In a rack-lifting robot this piece carries the front lift module above a steel base. Measured from the centre line, forward from the wheel axle and up from the floor, it stands on the base at 35 mm, between side members whose inner faces are 165 mm out. A 100 mm wide post supports it from below at 90 mm height, 237 to 242 mm forward. The lift block, 186 × 76 mm, sits at height 97, centred 200 mm forward, on four M8 screws at ±26 and ±29 mm and two 6 mm dowels, 13 left and 32 forward and opposite. It brings 2 kN and 200 N·m of side tilt. A 15 mm screw journal in a 21 mm spacer and, 62 mm to each side, 36 mm collars pass through. Belts 66 mm wide run rearward up to height 82. Caster pads swing beyond 115 mm out and 214 forward, and an axle's arms beyond 56 out and 244 forward. A sensor bracket needs M4 threads at ±22, 274 mm forward. Indoor use; 400 a year.

The load stands over a space full of belts, so I make a bent table: 8 mm S235, laser-cut, with one bend and a riser welded to the base. Both side edges are welded to the side members, and the post stands under the root of a 100 mm wide tongue, which runs on to 288 mm forward for the sensor bracket.

The belts reach 82 mm, above the start of the bend at 80, so their 84 mm window runs right through the bend and ends in round reliefs. That leaves two legs, each 123 mm wide. Beyond 208 mm forward the plate narrows to 224 mm to clear the caster pads.

Holes of 42 mm let the collars through. Welding pulls the sheet, so the seat is milled 1 mm deep afterwards, and the dowel holes are reamed then too. I estimate 150 MPa at the end of the post's weld, against a yield of 235; that is still to be tested.

CAD program (CadQuery, mm):

```python
"""Front bridge. x runs to the left from the centre line, y to the rear from the wheel axle, and z up from the floor."""

import cadquery as cq

LIFT_MID, LIFT_PITCH = 22, 444
LIFT_Y = LIFT_MID - LIFT_PITCH / 2
BASE_Z0, BASE_T = 27, 8
BASE_Z1 = BASE_Z0 + BASE_T
SIDE_X = 165
BRIDGE_Z0, BRIDGE_T, BRIDGE_R, BRIDGE_CORNER, BELT_WINDOW, WINDOW_RELIEF = 90, 8, 10, 6, 84, 10
BRIDGE_Z1 = BRIDGE_Z0 + BRIDGE_T
BRIDGE_Y = (144, 241)  # riser and far edge
SEAT_DEPTH, SEAT_MARGIN = 1, 3  # the seats of both lift blocks are milled in one set-up after welding
TONGUE = (50, 288)  # half width and end
CASTER_Y = 244
PAD_NOTCH_X = 112
PAD_NOTCH_Y = CASTER_Y - 36
ROD_X = 62
BLOCK = (186, 76, 33, 10)
BLOCK_BOLTS = [(x, y) for x in (-26, 26) for y in (-29, 29)]
DOWEL = (6, 16)
DOWELS = [(k * 13, -k * 32) for k in (1, -1)]
BLOCK_Z0 = BRIDGE_Z1 - SEAT_DEPTH
SHOULDER_D = 30
RING_D = 36
SENSOR_BOLT_X = 22
BRACKET_BOLT_Y = 14


def block_seat():
    length, width, _, r = BLOCK
    return (
        cq.Workplane("XY", origin=(0, LIFT_Y, BLOCK_Z0))
        .rect(length + 2 * SEAT_MARGIN, width + 2 * SEAT_MARGIN)
        .extrude(SEAT_DEPTH)
        .edges("|Z")
        .fillet(r + SEAT_MARGIN)
    )


def bent_bridge():
    """Its riser stands on the base. It is notched for the casters' pads, and its tongue lies on a post."""
    (riser, far), (tongue_x, tongue_y) = BRIDGE_Y, TONGUE
    past_bend = riser + BRIDGE_R + BRIDGE_T + 1

    sheet = (
        cq.Workplane("YZ")
        .polyline([
            (-riser, BASE_Z1),
            (-riser, BRIDGE_Z1),
            (-400, BRIDGE_Z1),
            (-400, BRIDGE_Z0),
            (-riser - BRIDGE_T, BRIDGE_Z0),
            (-riser - BRIDGE_T, BASE_Z1),
        ])
        .close()
        .extrude(SIDE_X, both=True)
        .edges(cq.selectors.NearestToPointSelector((0, -riser, BRIDGE_Z1)))
        .fillet(BRIDGE_R + BRIDGE_T)
        .edges(cq.selectors.NearestToPointSelector((0, -riser - BRIDGE_T, BRIDGE_Z0)))
        .fillet(BRIDGE_R)
    )

    half = [
        (SIDE_X, 1 - riser),
        (SIDE_X, -PAD_NOTCH_Y),
        (PAD_NOTCH_X, -PAD_NOTCH_Y),
        (PAD_NOTCH_X, -far),
        (tongue_x, -far),
        (tongue_x, -tongue_y),
    ]
    outline = (
        cq.Workplane("XY")
        .polyline(half + [(-x, y) for x, y in half[::-1]])
        .close()
        .extrude(BRIDGE_Z1)
        .edges("|Z")
        .edges(cq.selectors.BoxSelector(
            (-PAD_NOTCH_X - 1, -far - 1, 0), (PAD_NOTCH_X + 1, -PAD_NOTCH_Y + 1, BRIDGE_Z1)
        ))
        .fillet(BRIDGE_CORNER)
        .edges("|Z")
        .edges("<Y")
        .fillet(4)
    )

    window = cq.Workplane("XY").center(0, -past_bend / 2).rect(BELT_WINDOW, past_bend).extrude(BRIDGE_Z1)
    reliefs = (
        cq.Workplane("XY")
        .pushPoints([(s * (BELT_WINDOW - WINDOW_RELIEF) / 2, -past_bend) for s in (1, -1)])
        .circle(WINDOW_RELIEF / 2)
        .extrude(BRIDGE_Z1)
    )

    return (
        sheet.intersect(outline)
        .cut(window)
        .cut(reliefs)
        .copyWorkplane(cq.Workplane("XY", origin=(0, LIFT_Y, BRIDGE_Z1)))
        .pushPoints([(0, 0)])
        .hole(SHOULDER_D)
        .pushPoints([(s * ROD_X, 0) for s in (1, -1)])
        .hole(RING_D + 6)
    )


result = (
    bent_bridge()
    .cut(block_seat())
    .copyWorkplane(cq.Workplane("XY", origin=(0, LIFT_Y, BRIDGE_Z1)))
    .pushPoints(DOWELS)
    .hole(DOWEL[0])
    .pushPoints(BLOCK_BOLTS)
    .hole(8)
    .pushPoints([(s * SENSOR_BOLT_X, BRACKET_BOLT_Y - TONGUE[1] - LIFT_Y) for s in (1, -1)])
    .hole(4)
)
```
